Every robot must carry its type, serial number, mass and supply data where a fitter at the cable sockets can read them. The place is the side wall of a cast-iron connector box: painted, flat over 94 mm along and about 120 mm up, and leaning inward by 1°. The box is sealed against water, so the wall must not be pierced. The plate carries no load, but it meets spatter, wiping with solvent and the odd knock for the life of the robot. 1,500 are needed a year.

A wall that must not be pierced means glue, so the plate has no holes and its whole back is the joint. It measures 90 × 34 mm, nearly the full length of the flat, which gives room for a few lines of data.

At 1 mm thick it is stiff enough to stay flat while it is handled and pressed on, and its edge is too low to catch a cable. Aluminium 5052 does not rust where the paint gets scratched, as steel would. A plastic label would suffer from sparks and solvent.

The corners have 3 mm radii, so none of them starts to peel or snags a cloth. It is laser-cut, tumbled to take off the burr, and painted dark.

With paint alone, the plate would be blank and tell the fitter nothing. So before it is glued on, a laser engraves each robot's own data through the dark paint to the bright aluminium, where solvent can't wipe them off. Four lines of 4 mm letters, one each for type, serial number, mass and supply data, stand 7 mm apart from line to line and take 25 of the 34 mm.

CAD program (CadQuery, mm):

```python
"""Rating plate."""

import cadquery as cq

RATING_SIZE = (90, 34, 1)  # each robot's data are laser-engraved through the paint only, so the solid is plain


def make_rating_plate():
    return (
        cq.Workplane("XY")
        .box(*RATING_SIZE, centered=(True, True, False))
        .edges("|Z")
        .fillet(3)
    )


result = make_rating_plate()
```
